The vertical ways of our engraving head need a cover against chips and splashes. It stays on the saddle while a slide plate moves behind it and the head's cover in front. One a machine, 120 a year.

Heights count from the top edge of a skirt below; a motor hood starts at 288 mm. Depths count forward from the saddle's front face.
- Saddle: 160 mm wide and 50 mm thick, with M4 threads in both sides at heights 38 and 258, 25 mm behind its face.
- Slide plate: 154 mm wide, front at depth 48.
- Head cover: rear edge at depth 58.
- Drag chain bracket: stands on the front, with M4 threads facing back, 69 mm right of the middle, at heights 249.5 and 261.5. It pulls with some 20 N.
- Earth strap: ends on an M4 stud at the right, height 273, depth 28.

Only 10 mm separates the slide plate from the head's cover, so the front has to be thin and flat. I fold one U from 1.5 mm DC01, with its front between depths 52.5 and 54. That leaves 4.5 mm to the plate and 4 mm to the cover.

The sides are 160 mm apart inside, so they fit the saddle directly and clear the plate by 3 mm each side. They run back to the saddle's rear face, and four M4 screws hold them at half its thickness; the front has no screws to the saddle and stays clear of the ways. At 287 mm high the guard starts at the skirt and ends 1 mm below the hood.

The chain's screws go in from behind, so two plain 4.5 mm holes serve the front. A 4 mm hole in the right wall takes the pressed earth stud.

With two bends and no welds, the sheet goes from laser to brake to powder coat. The earth stud is pressed in before the coat, and its thread and a patch round it on the inside are masked, so that the strap bears on bare steel.

CAD program (FreeCAD, mm):

```python
"""Z guard. x points up, and its zero lies 43 mm above the skirt's top edge; y points left from the middle, and z forward from the saddle's front face."""

import FreeCAD as App
import Part
from FreeCAD import Vector

SHEET = 1.5
CLEAR = {3: 3.4, 4: 4.5, 5: 5.5, 6: 6.6, 8: 9, 12: 13.5, 16: 17.5}
Z_MIDDLE = 1325
SADDLE_WIDTH = 160
SADDLE_THICK = 50
Z_GUARD, Z_GUARD_FRONT, Z_GUARD_ROWS = (1282, 1569), 54, (1320, 1540)
CHAIN_LEGS = (-57, 69)
CHAIN_TOPS = (1440, 1550)
CHAIN_END = 25
CHAIN_SCREWS = 12
Z_GUARD_EARTH = (1555, 28)
UP = (0, 0, 1)
BACK = (0, 1, 0)
BOTH = (-1, 1)


def holes(points, way, d, depth):
    """Holes into the face that looks along way."""
    return [Part.makeCylinder(d / 2, depth, Vector(*p), Vector(*way) * -1) for p in points]


def block(half, front, r):
    """A block as long as the guard, with its two front edges rounded."""
    box = Part.makeBox(Z_GUARD[1] - Z_GUARD[0], 2 * half, front + SADDLE_THICK,
                       Vector(Z_GUARD[0] - Z_MIDDLE, -half, -SADDLE_THICK))
    edges = [e for e in box.Edges if e.BoundBox.XLength > 1 and e.CenterOfMass.z > 0]
    return box.makeFillet(r, edges)


def guard_screws(y):
    return [(row - Z_MIDDLE, y, -SADDLE_THICK / 2) for row in Z_GUARD_ROWS]


SHROUD = SADDLE_WIDTH / 2 + SHEET
GUARD_STUD = (Z_GUARD_EARTH[0] - Z_MIDDLE, -SADDLE_WIDTH / 2, Z_GUARD_EARTH[1])
CHAIN_ROWS = [(k * CHAIN_SCREWS - CHAIN_END) / 2 for k in BOTH]


def fixed_end_screws(z):
    return [(CHAIN_TOPS[1] + row - Z_MIDDLE, -CHAIN_LEGS[1], z) for row in CHAIN_ROWS]


# Folded sheet, with inside radii of one thickness
guard = block(SHROUD, Z_GUARD_FRONT, 2 * SHEET).cut(block(SHROUD - SHEET, Z_GUARD_FRONT - SHEET, SHEET))

cutters = []
for s in BOTH:
    cutters += holes(guard_screws(s * SHROUD), (0, s, 0), CLEAR[4], SHEET)
cutters += holes(fixed_end_screws(Z_GUARD_FRONT), UP, CLEAR[4], SHEET)
cutters += holes([GUARD_STUD], BACK, 4, SHEET)

result = guard.cut(cutters)
Part.show(result)
```
